- Stops a hinge pin from sliding out or turning in a glass lifter's tilt joints.
- Datum: the pin's axis, where it leaves a flat steel cheek.
- The pin is 19.9 mm in diameter. A slot across one side has its floor 5.9 mm from the axis and is 5.06 mm wide, beginning 0.15 mm below the cheek's face.
- The cheek has two M6 threads, 13 mm to each side and 17 mm from the axis. It is at least 50 mm wide.
- Load: friction tries to turn the pin with up to 14 N·m; there is little push along it.
- Outdoors, removable for service.
- 120 a year.

A small flat plate that lies in the pin's slot stops both movements at once. S355 of 4.76 mm fits the 5.06 mm slot with 0.3 mm of play. The plate is 44 by 20 mm, inside the cheek's 50 mm.

Its straight edge lies 6 mm from the axis, 0.1 mm off the slot's floor, so it reaches almost 4 mm into the pin. The flat there is about 16 mm wide. If the pin tries to turn, its flat bears near one end of that width: 14 N·m / 8 mm = 1.75 kN. The nearer of the two M6 screws takes four fifths of this, some 70 MPa of shear.

Laser cutting gives outline and both 6.6 mm holes in one pass. Two screws release the pin.

The model, in OpenSCAD:

```openscad
// Keeper.

$fn = 96;

light = 4.76;
clear_m6 = 6.6;
// DIN 15058 pattern
keeper_w = 44;
keeper_h = 20;
keeper_edge = 6;
keeper_screws = [[-13, 17], [13, 17]];
corner_r = 3;
thickness = light;

module keeper_outline() {
    difference() {
        translate([0, keeper_edge + keeper_h / 2])
            offset(r = corner_r)
                square([keeper_w - 2 * corner_r, keeper_h - 2 * corner_r], center = true);
        for (at = keeper_screws)
            translate(at)
                circle(d = clear_m6);
    }
}

linear_extrude(height = thickness)
    keeper_outline();
```
